The connection box on a motor's blower must keep out sprayed water at its lid. This part seals that joint. Datum: the box's centre.

- The rims of box and lid are 113 mm square outside, with 8 mm corners, and 107 mm inside.
- The inner corners are filled, cut off 17 mm from where the sides would meet.
- M4 screws pass at (±49, ±49). Round each, the lid has a cast pad, 6.8 mm across, that stops it 1 mm above the box.
- The lid's face is left as cast, so the seal must make up for small unevenness.
- It should stay on the lid while that is handled.
- 1,000 a year.

An uneven cast face and four small screws call for a soft seal, so I use closed-cell foam, die cut from 1.5 mm sheet. The pads stop the lid at 1 mm, which squeezes the foam by a third, however hard the screws are turned.

The outline is 113.2 mm square and the opening 107 mm, which leaves a band of 3.1 mm along the sides. In the corners the band widens to surround the screws; the opening is cut off 18.5 mm from the corner there, 1.5 mm more than the rims, which leaves 3.4 mm of foam beside each screw hole. About 1 mm of it stands into the hollow.

The screw holes are 6.6 mm for 6.8 mm pads. The foam grips all four pads and hangs on the lid by itself, so nobody has to line it up on the box.

The part in CadQuery (millimetres):

```python
"""Blower lid gasket."""

import cadquery as cq

GASKET_SHEET = 1.5
SPACER_D, SPACER_GRIP = {4: 7, 5: 8, 6: 10}, 0.4
FAN_BOX_W = 114
FAN_BOX_R = 8
FAN_BOX_WALL = 3
FAN_BOX_CORNER = 17
FAN_LID_SCREW = 49


def corners(x, y):
    return [(x, y), (-x, y), (-x, -y), (x, -y)]


def flat_gasket(outline, screws, size):
    """As cut from the sheet; it grips the pad round each screw."""
    holes = (
        cq.Workplane("XY")
        .pushPoints(screws)
        .circle((SPACER_D[size] - SPACER_GRIP) / 2)
        .extrude(GASKET_SHEET)
    )
    return outline.cut(holes)


FAN_LID_SCREWS = corners(FAN_LID_SCREW, FAN_LID_SCREW)


def fan_box_opening(corner=FAN_BOX_CORNER):
    """Its corners are filled for the lid's screws."""
    side = FAN_BOX_W - 1 - 2 * FAN_BOX_WALL
    return (
        cq.Workplane("XY")
        .rect(side, side)
        .extrude(GASKET_SHEET)
        .edges("|Z")
        .chamfer(corner)
        .edges("|Z")
        .fillet(6)
    )


outline = (
    cq.Workplane("XY")
    .rect(FAN_BOX_W - 0.8, FAN_BOX_W - 0.8)
    .extrude(GASKET_SHEET)
    .edges("|Z")
    .fillet(FAN_BOX_R)
    .cut(fan_box_opening(FAN_BOX_CORNER + 1.5))
)

result = flat_gasket(outline, FAN_LID_SCREWS, 4)
```
